- First reduction gear behind a tiny motor, in a servo used in dry and damp air.
- Datum: the gear's own axis and underside.
- It turns on a fixed steel pin of 1.2 mm and rests on a boss at 0. Another gear stands on it at 2.3 mm.
- Driver: nylon pinion, 9 teeth of module 0.2, 5.6 mm away. Tip diameter 2.36, tooth 0.39 mm thick on the pitch circle, toothed from -0.15 to 1.65.
- Driven: nylon wheel, 38 teeth of module 0.25, 6.0 mm away on the opposite side. Tip diameter 9.8, tooth 0.28 mm thick, from 1.1 to 2.1.
- Side walls stand 5.1 mm from the axis. The fixed post that carries the driven wheel is hollowed to 4.95 mm from it, and reaches up to 1.5.
- 5,000 rpm, and 4.7 N·mm when the output is jammed. Grease is allowed.
- Bores can be held within 0.01 mm, axes within 0.03.
- 2,000,000 a year.

Speed is high and load small: 4.7 N·mm is 1.0 N on the wheel's teeth and 3.8 N on the pinion's. Nylon 6 does for that, with wheel and pinion moulded in one.

The centres settle the teeth. 5.6 mm at module 0.2 leaves 47 for the wheel, and 6.0 mm at module 0.25 leaves 10 for the pinion. The wheel is 9.64 mm across, 0.28 mm clear of each wall and 0.13 mm clear of the post. Its face is 0.9 mm, which passes 0.2 mm under the driven wheel.

Damp air sets the clearances, as both mates are nylon too. Swelling of 0.8% closes 6.0 mm centres by 0.048 mm, so tips get 0.06 mm and flanks 0.04 mm of backlash.

The pinion's teeth are shifted outward to keep their roots thick, and 0.42 mm of wall remains between root and bore. The bore is 1.24 mm, with a lead-in at both ends for dropping it over the pin.

The model, in FreeCAD:

```python
"""First gear."""

import FreeCAD as App
import Part
from FreeCAD import Vector
from math import acos, cos, hypot, pi, radians, sin, tan

LEAD_IN = 0.15
MESH_1, MESH_2, MESH_3, MESH_4 = (0.2, 9, 47), (0.25, 10, 38), (0.3, 8, 32), (0.4, 7, 23)
TOOTH_FORM = {MESH_1: (1.95, 1.4, 0.6, 0.2), MESH_2: (1.85, 1.35, 0.6, 0.16), MESH_3: (1.95, 1.4, 0.5, 0.1), MESH_4: (1.8, 1.25, 0.55, 0.08)}
PINION_FILLET, WHEEL_ROOT_ROUND = 0.25, 0.6  # in modules
TIP_CLEARANCE = {MESH_1: 0.06, MESH_2: 0.06, MESH_3: 0.04, MESH_4: 0.04}  # more where both gears are nylon
PRESSURE_ANGLE = 20
FLANK_POINTS = (0, 0.1, 0.3, 0.6, 1)  # shares of a flank's height, closer where the involute bends most
GEAR_1_Z = 16.2
GEAR_3_Z = 18.5
FACE_1 = 0.9
PIN_PLAY = 0.04
PIN_D = 1.2


def polar(r, angle):
    return Vector(r * cos(angle), r * sin(angle), 0)


def involute_teeth(module, teeth, thickness, addendum, mate_addendum, clearance, root_round, first):
    """Spur teeth; the first one points that many degrees from +X. Each gap's floor is an arc that rises by root_round at the flanks."""
    alpha = radians(PRESSURE_ANGLE)
    pitch_r = module * teeth / 2
    base_r = pitch_r * cos(alpha)
    tip_r, root_r = pitch_r + module * addendum, pitch_r - module * mate_addendum - clearance
    round_r = root_r + module * root_round
    foot_r = max(base_r, round_r)

    def half(r):
        roll = acos(min(base_r / r, 1))
        return thickness / teeth + tan(alpha) - alpha - tan(roll) + roll

    flank = [foot_r + share * (tip_r - foot_r) for share in FLANK_POINTS]
    step = 2 * pi / teeth
    edges = []
    for k in range(teeth):
        a = radians(first) + k * step
        rising = Part.BSplineCurve()
        rising.interpolate([polar(r, a - half(r)) for r in flank])
        falling = Part.BSplineCurve()
        falling.interpolate([polar(r, a + half(r)) for r in reversed(flank)])
        if foot_r > round_r:
            edges.append(Part.LineSegment(polar(round_r, a - half(foot_r)), polar(foot_r, a - half(foot_r))).toShape())
        edges.append(rising.toShape())
        edges.append(Part.Arc(*(polar(tip_r, a + side * half(tip_r)) for side in (-1, 0, 1))).toShape())
        edges.append(falling.toShape())
        if foot_r > round_r:
            edges.append(Part.LineSegment(polar(foot_r, a + half(foot_r)), polar(round_r, a + half(foot_r))).toShape())
        edges.append(Part.Arc(polar(round_r, a + half(foot_r)), polar(root_r, a + step / 2), polar(round_r, a + step - half(foot_r))).toShape())
    return Part.Face(Part.Wire(edges))


def wheel_teeth(mesh, toward, length):
    """One tooth points toward the pinion."""
    tooth, pinion_addendum, addendum, backlash = TOOTH_FORM[mesh]
    teeth = involute_teeth(mesh[0], mesh[2], pi - tooth - backlash, addendum, pinion_addendum, TIP_CLEARANCE[mesh], WHEEL_ROOT_ROUND, toward)
    return teeth.extrude(Vector(0, 0, length))


def pinion_teeth(mesh, toward, length):
    """One gap points toward the wheel. Its floor follows the root circle, clear of the corners of the wheel's broad tips."""
    teeth = involute_teeth(mesh[0], mesh[1], *TOOTH_FORM[mesh][:3], TIP_CLEARANCE[mesh], 0, toward + 180 / mesh[1])
    solid = teeth.extrude(Vector(0, 0, length))
    root_r = mesh[0] * (mesh[1] / 2 - TOOTH_FORM[mesh][2]) - TIP_CLEARANCE[mesh]
    corners = [e for e in solid.Edges if e.BoundBox.ZLength > length / 2 and hypot(e.CenterOfMass.x, e.CenterOfMass.y) < root_r + 0.01]
    return solid.makeFillet(mesh[0] * PINION_FILLET, corners)


face = FACE_1
height = GEAR_3_Z - GEAR_1_Z
bore = PIN_D + PIN_PLAY
mouth = LEAD_IN

wheel = wheel_teeth(MESH_1, 0, face)
pinion = pinion_teeth(MESH_2, 180, height - face).translated(Vector(0, 0, face))
gear = wheel.fuse(pinion).removeSplitter()

hole = Part.Face(Part.makePolygon([
    Vector(0, 0, 0),
    Vector(bore / 2 + mouth, 0, 0),
    Vector(bore / 2, 0, mouth),
    Vector(bore / 2, 0, height - mouth),
    Vector(bore / 2 + mouth, 0, height),
    Vector(0, 0, height),
    Vector(0, 0, 0),
])).revolve(Vector(0, 0, 0), Vector(0, 0, 1), 360)

result = gear.cut(hole)
Part.show(result)
```
